Drinks get spilled on the deck of our serving robot, and the electronics lie right below. Seal the joint between the deck and the sheet-steel shell, 375 x 540 mm outside.

Origin in the middle, y forward. The deck rests on steel washers, 12 mm across and 1.6 mm thick, and these carry all the load. They sit at x ±178, y -200, -10 and 155, and at x ±146, y -247. The shell's ledges are 26 mm wide at the sides, 16 at the front and 32 at the rear. Over the middle 47 mm of the rear ledge only 8 mm is left, because cables and screw heads come through the deck there. The deck is lifted off for major repairs only. One per robot, 300 a year.

One closed ring has no butt joints to leak, so I cut it whole from self-adhesive closed-cell foam on a steel-rule die. Such a die is cheap enough for 300 pieces.

The washers fix the gap at 1.6 mm. Foam of 2.4 mm is then squeezed by a third, and tightening the bolts harder changes nothing.

The outer edge lies 1.5 mm inside the shell's faces. The band is 22.5 mm wide at the sides and 10.5 mm at front and rear, so it stays on the ledges. Behind the cable opening it narrows to 5 mm, which keeps the ring closed on the 8 mm of ledge there.

Holes of 12 mm hold the washers in place while the deck comes down, and the foam closes round every bolt. At the side bolts 2 mm of foam remains outboard. At the two rear screws the band widens into pads that leave 4 mm inboard of the washers. The pads reach 33 mm from the rear face and the ledge 32, so in front of these washers 1 mm of foam hangs free and 3 mm seals.

CAD program (FreeCAD, mm):

```python
"""Deck gasket. One ring on the ledges of all four walls; it closes round each bolt, and holds that bolt's steel ring."""

import FreeCAD as App
import Part
from FreeCAD import Vector

WIDTH = 375
LENGTH = 540
DECK_SCREW = (146, -247)
DECK_SEAL_T, DECK_SEAL_R, DECK_SEAL_PAD = 2.4, 2, 10  # foam, which the deck squeezes by a third
DECK_SEAL_INSET, DECK_SEAL_BANDS, DECK_SEAL_NECK = 1.5, (24, 12), 6.5  # its edges, from the shell's faces
DECK_RING = (12, 6.4)  # a washer ISO 7089 at each bolt, so that the deck stands on steel and the foam keeps its squeeze
TUBE_W = 19.05
MAST_W = 41.275
BOLT_Y = (-200, -10, 155)
FRAME_X = (WIDTH - TUBE_W) / 2
POST_NOTCH = MAST_W + 6
SIDES = (1, -1)  # right, left


def pair(x, y=0):
    """A point and its mirror image."""
    return [(x, y), (-x, y)]


def holes(d, points):
    """Round holes through the gasket, as solids to cut."""
    return [Part.makeCylinder(d / 2, DECK_SEAL_T, Vector(px, py, 0)) for px, py in points]


def between(x0, x1, y0, y1):
    """A block by its edges, as thick as the gasket."""
    return Part.makeBox(abs(x1 - x0), abs(y1 - y0), DECK_SEAL_T, Vector(min(x0, x1), min(y0, y1), 0))


def rounded(shape, radius):
    """The shape with all its upright edges rounded."""
    return shape.makeFillet(radius, [e for e in shape.Edges if e.BoundBox.ZLength > DECK_SEAL_T / 2])


BOLT_HOLES = [p for y in BOLT_Y for p in pair(FRAME_X, y)]
DECK_HOLES = BOLT_HOLES + pair(*DECK_SCREW)

x, y = WIDTH / 2, LENGTH / 2
inner_x, inner_y = x - DECK_SEAL_BANDS[0], y - DECK_SEAL_BANDS[1]
opening = between(-inner_x, inner_x, -inner_y, inner_y)
opening = opening.fuse(between(-POST_NOTCH / 2, POST_NOTCH / 2, DECK_SEAL_NECK - y, 0))
for side in SIDES:
    opening = opening.cut(between(side * (DECK_SCREW[0] - DECK_SEAL_PAD), side * x, -y, DECK_SCREW[1] + DECK_SEAL_PAD))
opening = rounded(opening.removeSplitter(), DECK_SEAL_R)

outer_x, outer_y = x - DECK_SEAL_INSET, y - DECK_SEAL_INSET
gasket = rounded(between(-outer_x, outer_x, -outer_y, outer_y), DECK_SEAL_R)
gasket = gasket.cut(opening)
for hole in holes(DECK_RING[0], DECK_HOLES):
    gasket = gasket.cut(hole)

result = gasket
Part.show(result)
```
